Cover for a flail rotor, to contain stones and cuttings over the top and rear. Datum is the rotor's axis. The hammers' tips turn on a 160 mm radius, over 627 mm of width. Side plates stand 680 mm apart and will be welded on. Behind, a 50 mm square cross tube has its front face 189 mm back, from 15 to 65 mm high; it joins the hood. Above, a frame tube passes with its underside at 188 mm. An apron hangs 215 mm ahead, and the hood must reach over it. The user must be able to look in at the hammers from above, through a lid 610 x 145 mm. A light cover is screwed on top, 27 mm ahead of the axis. 80 a year.

Between the hammers at 160 mm and the frame tube at 188 there are 28 mm. A 4 mm sheet with its inside at 180 leaves 20 mm over the tips and 4 mm under the tube.

The hood is one S235 blank, 680 mm long, with five bends, so no seam faces the stones. From the flat top it slopes forward to a lip 285 mm ahead, past the apron. At the rear it drops to 70 mm below the axis, 25 mm behind the tips, and its outside lies on the cross tube.

The front slope has a 480 x 70 mm opening for looking in. Six 8.7 mm holes round it hold clinch nuts for the lid, and three on top hold those for the light cover. All are cut flat, before folding.

The model, in OpenSCAD:

```openscad
// Hood.

$fn = 180;

CLINCH_HOLE = 8.7;
HEAD_HALF = 340;
HOOD_T = 4;
HOOD_BEND = 8;
HOOD_PATH = [[-285, 30], [-285, 85], [-215, 147, 80], [-45, 180], [95, 180], [185, 85], [185, -70]];
INSPECTION = [480, 70];
INSPECTION_R = 20;
GREY_COVER_AT = 79;
GREY_COVER_SCREWS = [for (x = [-280, 0, 280], y = [-56, 56]) [x, y]];
MESH_COVER_SCREWS = [for (x = [-270, 0, 270]) [x, -27]];
eps = 0.01;


function xy(p) = [p[0], p[1]];

function polar(length, angle) = length * [cos(angle), sin(angle)];

function heading(a, b) = atan2(b[1] - a[1], b[0] - a[0]);

// The turn from one heading to another, within half a circle either way.
function turning(before, after) =
    let (d = after - before) d - 360 * floor((d + 180) / 360);

// The arc that rounds corner b, between its neighbours a and c.
function arc(a, b, c, r) =
    let (
        before = heading(a, b),
        turn = turning(before, heading(b, c)),
        side = sign(turn),
        start = xy(b) - polar(r * tan(abs(turn) / 2), before),
        centre = start + polar(r, before + 90 * side),
        steps = max(1, ceil($fn * abs(turn) / 360))
    )
    [for (i = [0 : steps]) centre + polar(r, before - 90 * side + turn * i / steps)];

// A closed shape through corners [u, v] or [u, v, radius].
module outline(corners) {
    n = len(corners);
    polygon([
        for (i = [0 : n - 1])
            let (c = corners[i])
            each len(c) > 2
                ? arc(corners[(i + n - 1) % n], c, corners[(i + 1) % n], c[2])
                : [c]
    ]);
}

// The section of a bent sheet: one face runs along the path, the metal lies to its left.
// A third number is that bend's own inside radius.
module band(path, thickness, radius) {
    last = len(path) - 1;
    ways = [for (i = [0 : last - 1]) heading(path[i], path[i + 1])];
    sides = [
        for (i = [0 : last])
            let (
                point = path[i],
                before = ways[max(i - 1, 0)],
                turn = turning(before, ways[min(i, last - 1)]),
                other = xy(point) + polar(thickness / cos(turn / 2), before + turn / 2 + 90),
                inside = len(point) > 2 ? point[2] : radius,
                radii = turn > 0 ? [inside + thickness, inside] : [inside, inside + thickness]
            )
            turn == 0
                ? [xy(point), other]
                : [[point[0], point[1], radii[0]], [other[0], other[1], radii[1]]]
    ];
    outline([
        for (i = [0 : last]) sides[i][0],
        for (i = [last : -1 : 0]) sides[i][1]
    ]);
}

// Round holes that go so deep to both sides of the XY plane.
module pierce(centres, diameter, depth) {
    for (c = centres)
        translate(c)
            cylinder(d = diameter, h = 2 * (depth + eps), center = true);
}

// Puts its children on the outside of the hood's front slope, at the middle of the lid.
module hood_slope() {
    slope = heading(HOOD_PATH[2], HOOD_PATH[3]);
    middle = xy(HOOD_PATH[3]) + polar(-GREY_COVER_AT, slope) + polar(HOOD_T, slope + 90);
    translate([0, middle[0], middle[1]])
        rotate([slope, 0, 0])
            children();
}

module hood() {
    difference() {
        rotate([90, 0, 90])
            linear_extrude(height = 2 * HEAD_HALF, center = true)
                band(HOOD_PATH, HOOD_T, HOOD_BEND);

        hood_slope() {
            // inspection opening
            translate([0, 0, -HOOD_T - eps])
                linear_extrude(height = HOOD_T + 2 * eps)
                    offset(r = INSPECTION_R)
                        square([INSPECTION[0] - 2 * INSPECTION_R, INSPECTION[1] - 2 * INSPECTION_R], center = true);
            pierce(GREY_COVER_SCREWS, CLINCH_HOLE, HOOD_T);
        }

        translate([0, 0, HOOD_PATH[3][1]])
            pierce(MESH_COVER_SCREWS, CLINCH_HOLE, HOOD_T);
    }
}

hood();
```
